Fitters with threaded steel pipe need a loose flange with a G2 thread (ISO 228, Ø59.61, pitch 2.309 mm) that joins the taper-threaded end of a 2-inch pipe (ISO 7-1) to a pump's suction flange, whose mouth is opened to Ø61 for a depth of 6 mm to clear the pipe's end. That flange is Ø165 with four Ø18 holes for M16 bolts on a 125 circle, and its Ø102 raised face stands 2 mm above the surface round it; between the two goes a rubber ring 84 to 102 mm across and 2.5 thick, which should end up 2.0 thick however hard the bolts are pulled. Each bolt is tightened to 60 N·m, the water reaches 12 bar and 70 °C, the pipe rests on the part with 400 N, and the yearly need is 6,000.

The squeeze must not depend on the fitter, so iron stops on iron. A land seats on the pump flange's lower surface, and a recess 4 mm deep takes the 2 mm raised face plus 2 mm of rubber. At Ø102.4 the recess also centres the part.

The land reaches 8 mm beyond the bolt circle, so the bolts cannot dish the plate. Outside it, a 4 mm gap stays open at the rim.

Grey iron, sand cast and turned, suits a thick round part with a pipe thread. The plate is 18 mm thick, and a Ø77 boss adds 7 mm, so the thread is 21 mm long. The rim goes in by 0.31 mm over a height of 13.2 mm, which is about 1.4° of draft. At 12 bar the joint is pushed apart with 1.2 × π/4 × 102² = 9.8 kN, against about 75 kN from four bolts.

The model, in build123d:

```python
"""Inlet counterflange."""

import math
from build123d import *

SAND_DRAFT = 1
INLET = dict(bore=50, rim=165, circle=125, raised=102, thick=18, plate=18, gap=4, boss=77, boss_h=7, thread=59.61, pipe_room=61, cap=64, cap_h=13)
RAISED_H = 2
FLANGE_HOLE_D = 18
GASKET_FITTED_T = 2
RECESS_PLAY = 0.4
LAND_PAST_BOLTS = 8  # a counterflange's land seats on the casing on both sides of the bolt circle, so the bolts cannot dish it


def outline(points, plane=Plane.XY):
    """A closed sketch through (u, v) corners; a third number rounds that corner. Here it is a half section (radius, z) on XZ."""
    with BuildSketch(plane) as sketch:
        Polygon(*[p[:2] for p in points], align=None)
        for u, v, radius in (p for p in points if len(p) == 3):
            fillet(sketch.vertices().sort_by_distance((u, v, 0))[0], radius)
    return sketch.sketch


def slope(angle):
    return math.tan(math.radians(angle))


def flange_holes(flange):
    return PolarLocations(flange["circle"] / 2, 4, 45)


def counterflange_back(flange):
    """The turned outline (radius, z) from the bore over the boss to the rim."""
    boss, rim, plate, top = flange["boss"] / 2, flange["rim"] / 2 - flange["plate"] * slope(SAND_DRAFT), flange["plate"], flange["plate"] + flange["boss_h"]
    return [(flange["thread"] / 2, top), (boss, top, 1.2), (boss + 1, plate, 1.5), (rim - 0.8, plate), (rim, plate - 0.8)]


def counterflange_face(flange):
    """The turned outlines (radius, z) from the land: inward over the gasket's recess to the bore, and outward to the rim"""
    recess, floor, land = (flange["raised"] + RECESS_PLAY) / 2, RAISED_H + GASKET_FITTED_T, flange["circle"] / 2 + LAND_PAST_BOLTS
    return ([(recess, 0), (recess, floor), (flange["thread"] / 2, floor)],
            [(land, 0), (land, flange["gap"], 1.5), (flange["rim"] / 2, flange["gap"])])


flange = INLET

inward, outward = counterflange_face(flange)
with BuildPart() as part:
    revolve(outline([*counterflange_back(flange), *reversed(outward), *inward], Plane.XZ), Axis.Z)
    with flange_holes(flange):
        Hole(FLANGE_HOLE_D / 2)

result = part.part
```
